Two red lamps sit on a bracket on one leg of a walking toy robot. We need the piece that closes the back of each lamp and hides its wiring.

Datum is the bracket's back face. The lamp barrel there is 12 mm across, with a bore of 8.25 mm that narrows slightly inward. The LED's two legs, 2.5 mm apart, end 0.5 mm behind the face; leave at least 5 mm of depth and 5 mm of width there for the bent legs and their joints. Each lamp's two leads, 1.1 mm thick, enter the bore from the side through a slot 2 mm wide and 3 mm deep, open to the back face. They lie one over the other in its depth; keep at least 2.2 mm of it free.

The piece carries no load but moves with the leg. Indoor use and dry terraces, in sun. 6,000 a year.

This is a small visible cover with no load, so moulded ABS in black is enough, and it can be bonded on.

Its rim is 12 mm across, flush with the barrel. A spigot of 8.1 mm centres it in the 8.25 mm bore. The spigot is only 0.6 mm long, which leaves 2.4 mm of the lead slot open for the two leads, which need 2.2 mm. A spigot of 1.2 mm would leave 1.8 mm, 0.4 mm too little, and pinch them.

The hollow starts 6 mm wide at the spigot's end and runs 6 mm past the back face, so the LED's legs can be bent and insulated inside. The end stays 2 mm thick.

Outside, the cup is 8 mm long, tapers at 8 degrees and ends in a 3.5 mm round, so there is no sharp corner on a moving leg. The taper also frees it from the mould. One core forms hollow and spigot, and the parting line falls at the rim, where the joint hides it.

CAD program (CadQuery, mm):

```python
"""Lamp cup."""

import math
import cadquery as cq

DRAFT = 1  # degrees, on moulded ribs, posts and walls, where no other is given
LENS_D = 12
LENS_SPIGOT = (8, 2)
LAMP_CUP_L = 8


def peg(d, z0, z1, draft=DRAFT):
    """A round post or core pin, d across at z0, that narrows toward z1 (widens, if the draft is negative)."""
    h = abs(z1 - z0)
    cone = cq.Solid.makeCone(
        d / 2,
        d / 2 - h * math.tan(math.radians(draft)),
        h,
        cq.Vector(0, 0, z0),
        cq.Vector(0, 0, z1 - z0),
    )
    return cq.Workplane(obj=cone)


cup = peg(LENS_D, 0, LAMP_CUP_L, draft=8).faces(">Z").edges().fillet(3.5)

# short, to leave room for the leads in their slot
spigot = cq.Workplane("XY").circle((LENS_SPIGOT[0] + 0.1) / 2).extrude(-0.6)

result = cup.union(spigot).cut(peg(LENS_SPIGOT[0] - 2, -0.6, LAMP_CUP_L - 2))
```
